The barrel is the body of a motor spindle, gripped by a milling machine's split clamp. Distances run from its front face, angles clockwise from the top, seen from the front.

- Clamp: 80 mm bore for h6, 120 mm long.
- Front cover: 54.95 mm spigot; M3 screws at 37 mm radius, at 90, 165, 270 and 345°. It takes sealing air from the barrel's mouth.
- Bearing pair: 55 mm outside, rear end at 36.5 mm.
- Cooling sleeve: enters from the rear to 41.5 mm. O-rings seal at 66 mm diameter (50 and 53.5 mm) and 67 mm (176.5 and 179.5 mm). Water enters at 60 mm and leaves at 170 mm. M4 set screws at 45.5 and 184.5 mm, 345°.
- Connection ring: fits over the last 4 mm of the 80 mm outside, which centres it, and meets the rear face at 202.5 mm; six M3 screws at 37 mm radius, from 15°. Ports at 37 mm radius: air 0°, water 30 and 330°.
- Release pulls the cover forward with 5.1 kN.
- 300 a year.

The clamp needs a clean, round outside, so everything that flows must run inside the wall. I use 17-4PH bought already aged: no hardening follows to distort it, and it resists cutting fluid. It is turned, bored from both ends, deep drilled and ground.

- Three 2.5 mm drillings at 37 mm radius leave 1.75 mm of steel outside and 2.25 mm to the 67 mm bore.
- Scallops 4 mm wide open the two water drillings to the bore at 60 and 170 mm.
- A 2.5 mm chamfer at the front mouth forms an air channel round the cover's spigot. A slanted 1.5 mm hole feeds it.
- The bore steps from 67 to 66 mm, so the front O-rings pass the scallops freely. The rear mouth is 67.8 mm, which keeps the rear O-rings off the set-screw hole. Ramps 1.5 mm long then squeeze them.
- Four M3 threads, 10 mm deep, hold the cover: 5.1 / 4 = 1.3 kN each.

The model, in build123d:

```python
"""Barrel. z runs from its front face to the rear, and x points up.

BARREL_Z, SHOULDER_Z, JACKET_Z, JOINT_Z, INLET_Z, OUTLET_Z and LOCK_STATIONS count from the shaft's tool face, 23.5 mm ahead of the front face.
"""

from collections import namedtuple
from math import cos, pi
from build123d import *

EDGE = 0.4  # chamfer on turned edges
UP = (Align.CENTER, Align.CENTER, Align.MIN)
DOWN = (Align.CENTER, Align.CENTER, Align.MAX)
Turned = namedtuple("Turned", "outside inside grooves recesses", defaults=((), ()))
Screw = namedtuple("Screw", "d length head key hole counterbore")
Bearing = namedtuple("Bearing", "bore od width ball balls")


def steps(*rows, bore=False):
    """Contour from rows of (diameter, end[, front chamfer, rear chamfer]), with its proud corners chamfered."""
    way, start, points = -1 if bore else 1, 0, []
    beside = [-1000 * way, *(row[0] for row in rows), -1000 * way]
    for k, (d, end, *chamfers) in enumerate(rows):
        front, rear = (max(0, min(c, way * (d - other) / 2)) for c, other in zip(chamfers or (EDGE, EDGE), beside[k::2]))
        points += [(d - 2 * way * front, start), (d, start + front), (d, end - rear), (d - 2 * way * rear, end)]
        start = end
    return list(dict.fromkeys((round(d, 3), round(z, 3)) for d, z in points))


def bores(*rows):
    return steps(*rows, bore=True)


def around(count, start=0):
    return [start + k * 360 / count for k in range(count)]


BARREL_Z = 23.5
SHOULDER_Z = 60
JACKET_Z = 65
JOINT_Z = 226
BARREL_D = 80
COVER_SCREW = Screw(3, 10, 5.5, 2.5, 3.4, 6.5)
BARREL_SCREW = Screw(3, 30, 5.5, 2.5, 3.4, 6)
FRONT_BEARING = Bearing(35, 55, 10, 5.5, 18)
TAP_DEPTH = 10
WALL_R, COVER_ANGLES = 37, (-15, 90, 165, 270)
LOCK_STATIONS = (69, 208)
LOCK_ANGLE = -15
LOCK_D = 4
WATER_IN, SEAL_AIR, WATER_OUT = PORT_ANGLES = 30, 0, -30
DUCT_D = 2.5
BARREL_ANGLES = around(6, 15)
GALLERY = 2.5
PURGE_D = 1.5
BARREL_L = JOINT_Z - BARREL_Z
JACKET_D = 67
CHANNEL_LEAD = 10
HELIX_Z, HELIX_TURNS, SCALLOP_D, SCALLOP_W, SCALLOP_R = 18.5, 11, 40, 4, 16.5
INLET_Z, OUTLET_Z = JACKET_Z + HELIX_Z, JACKET_Z + HELIX_Z + HELIX_TURNS * CHANNEL_LEAD
PILOT_D, PILOT_L = JACKET_D - 1, 15.5  # smaller at the front, so that its seals pass the scallops
LOCK_R = 32
MOUTH_D, RAMP_L, SEAL_EDGE = JACKET_D + 0.8, 1.5, 0.1  # the seals pass the screw hole untouched, and ramps squeeze them
PILOT_END, MOUTH_Z = JACKET_Z + PILOT_L - BARREL_Z, LOCK_STATIONS[1] - LOCK_D / 2 - BARREL_Z
BARREL = Turned(steps((BARREL_D, BARREL_L, 0.2, SEAL_EDGE)),
                bores((FRONT_BEARING.od, SHOULDER_Z - BARREL_Z, GALLERY, 0), (50, JACKET_Z - BARREL_Z), (PILOT_D, PILOT_END - RAMP_L, 0, 0))
                + [(JACKET_D, PILOT_END), (JACKET_D, MOUTH_Z - RAMP_L), (MOUTH_D, MOUTH_Z), (MOUTH_D, BARREL_L - SEAL_EDGE), (MOUTH_D + 2 * SEAL_EDGE, BARREL_L)],
                recesses=[(FRONT_BEARING.od + 0.4, SHOULDER_Z - BARREL_Z - 1, 2)])
FEED_R, FEED_Z = (FRONT_BEARING.od + GALLERY) / 2, GALLERY / 2  # the air leaves square to the mouth's chamfer
FEED_L = (WALL_R - FEED_R) / cos(pi / 4)
DUCT_DEPTHS = {WATER_IN: JOINT_Z - INLET_Z + 2, WATER_OUT: JOINT_Z - OUTLET_Z + 2, SEAL_AIR: BARREL_L - 7.5}


def polar(z, angle=0, r=0):
    return Rot(0, 0, angle) * Pos(r, 0, z)


def radial(z, angle, r):
    """A place on the round whose z points outward and whose x points to the rear."""
    return polar(z, angle, r) * Rot(0, 90, 180)


def circle_of(z, angles, r):
    return Locations(*[polar(z, angle, r) for angle in angles])


def section(piece):
    """Sketches the half section of a turned piece."""
    Polygon(*[(d / 2, z) for d, z in piece.outside + piece.inside[::-1]], align=None)
    for grooves, side in ((piece.grooves, Align.MIN), (piece.recesses, Align.MAX)):
        for d, z, width in grooves:
            with Locations((d / 2, z)):
                Rectangle(d / 2, width, align=(side, Align.CENTER), mode=Mode.SUBTRACT)


def turned(piece):
    with BuildPart() as part:
        with BuildSketch(Plane.XZ):
            section(piece)
        revolve(axis=Axis.Z)
    return part.part


def drill(d, depth, align=DOWN):
    Cylinder(d / 2, depth, align=align, mode=Mode.SUBTRACT)


with BuildPart() as barrel:
    add(turned(BARREL))
    with circle_of(0, COVER_ANGLES, WALL_R):
        drill(COVER_SCREW.d, TAP_DEPTH, UP)
    with circle_of(BARREL_L, BARREL_ANGLES, WALL_R):
        drill(BARREL_SCREW.d, TAP_DEPTH)
    for angle, depth in DUCT_DEPTHS.items():
        with Locations(polar(BARREL_L, angle, WALL_R)):
            drill(DUCT_D, depth)
    with Locations(polar(INLET_Z - BARREL_Z, WATER_IN, SCALLOP_R), polar(OUTLET_Z - BARREL_Z, WATER_OUT, SCALLOP_R)):
        drill(SCALLOP_D, SCALLOP_W, Align.CENTER)  # scallops open the water ducts to the bore
    with Locations(polar(FEED_Z, SEAL_AIR, FEED_R) * Rot(0, 45, 0)):
        drill(PURGE_D, 2 * FEED_L, Align.CENTER)
    with Locations(*[radial(z - BARREL_Z, LOCK_ANGLE, BARREL_D / 2) for z in LOCK_STATIONS]):
        drill(LOCK_D, BARREL_D / 2 - LOCK_R)

result = barrel.part
```
